- A submarine's starboard bow plane turns on a shaft that leaves the hull where the flank slopes. This fixed piece fills the space between flank and plane.
- Datum: x outboard from the hull's axis, y aft from the nose, z up. The shaft's axis is at y 535, z 85.
- The hull's outside radius is 156, so the flank is at x 131 beside the shaft.
- The plane begins at x 152: a foil of 134 chord and 23 thick, its nose at y 489 and its trailing edge 3 thick. It tapers outward by 0.43 of chord per mm of span and swings ±25°.
- The shaft's gland, 15.9 outside, runs through to x 151.
- The plane's lift, about 9 N, comes through the gland.
- In fresh water, and knocked now and then. Two a year.

If the moving plane began at the flank, it would strike the hull as it swung: its trailing edge drops 37 mm at 25°, to where the hull is 17 mm wider. So a fixed piece has to carry the foil out to x 151, 1 mm short of the plane.

I continue the plane's own taper inward. The section is 134 chord at the outer face and about 143 at the flank, so fixed and moving parts read as one surface at neutral. The inner face is cut to the hull with 0.1 mm left for adhesive.

Sintered PA12 gives this double-curved wedge without a mould, and paint seals it. It is solid but for a bore of 16.25, which leaves a thin glue line round the gland. The root thus backs the last 20 mm of the gland, where the plane's load arrives.

The part in CadQuery (millimetres):

```python
"""Starboard plane root. Here x runs to port, so the part lies at negative x."""

import math
import cadquery as cq

FAR = 400
HULL_ROWS = [(0, 0), (20, 59), (60, 90), (160, 126), (300, 149), (500, 156), (900, 150), (1300, 143), (1550, 127), (1750, 99), (1900, 60), (1955, 26)]  # y, radius
NOSE_Y = 167
TAIL_Y = 1750
SEAM_Z = 85
SPIGOT = 18
PLANE_Y = 535
PLANE_ROWS = [(112, 475, 151, 25), (231, 516, 100, 18)]  # x, leading edge, chord, thickness
PLANE_TAIL = 3
ROOT_X = 151
GLAND_D = 16


def polar(r, angle, z=0):
    return cq.Vector(r * math.cos(math.radians(angle)), r * math.sin(math.radians(angle)), z)


def hull_line(inset):
    """The meridian in the XY plane, inset from the skin."""
    line = cq.Edge.makeSpline([cq.Vector(r, y, 0) for y, r in HULL_ROWS], tangents=[cq.Vector(1, 0, 0), polar(1, 130)], scale=False)
    spots = [(k / 60) ** 1.5 for k in range(61)]
    ways = [line.tangentAt(t) for t in spots]
    points = [line.positionAt(t) + cq.Vector(-w.y, w.x, 0) * inset for t, w in zip(spots, ways)]
    return cq.Edge.makeSpline(points, tangents=[ways[0], ways[-1]], scale=False)


def hull_r(y, table):
    k = next(k for k in range(1, len(table)) if table[k][0] >= y)
    (y0, r0), (y1, r1) = table[k - 1], table[k]
    return r0 + (r1 - r0) * (y - y0) / (y1 - y0)


def hull_body(inset):
    """The hull from the nose spigot to the tail spigot, solid."""
    table = [(p.y, p.x) for p in hull_line(inset).positions([k / 1000 for k in range(1001)])]
    first, last, count = NOSE_Y - 2 * SPIGOT, TAIL_Y + 2 * SPIGOT, 24
    stations = [first + (last - first) * k / (count - 1) for k in range(count)]
    rings = [
        cq.Workplane(cq.Plane((0, y, 0), (0, 0, -1), (0, 1, 0))).circle(hull_r(y, table)).val()
        for y in stations
    ]
    return cq.Workplane(obj=cq.Solid.makeLoft(rings))


def foil(chord, thick, tail):
    """Points of a NACA four-digit section along X from its nose, with a blunt trailing edge."""
    spots = [(k / 12) ** 2 for k in range(13)]
    side = [(chord * u, 5 * (thick - 0.3 * tail) * (0.2969 * u**0.5 - 0.126 * u - 0.3516 * u**2 + 0.2843 * u**3 - 0.1036 * u**4) + u * tail / 2) for u in spots]
    return side[::-1] + [(u, -v) for u, v in side[1:]]


def plane_section(x):
    (x0, *root), (x1, *tip) = PLANE_ROWS
    y, chord, thick = (a + (b - a) * (x - x0) / (x1 - x0) for a, b in zip(root, tip))
    return (
        cq.Workplane("YZ", origin=(x, y, SEAM_Z))
        .spline(foil(chord, thick, PLANE_TAIL), parameters=list(range(25)))
        .close()
        .val()
    )


gland = cq.Workplane("YZ", origin=(0, PLANE_Y, SEAM_Z)).circle((GLAND_D + 0.25) / 2).extrude(FAR)

result = (
    cq.Workplane(obj=cq.Solid.makeLoft([plane_section(x) for x in (PLANE_ROWS[0][0], ROOT_X)]))
    .cut(hull_body(-0.1))
    .cut(gland)
    .mirror("YZ")
)
```
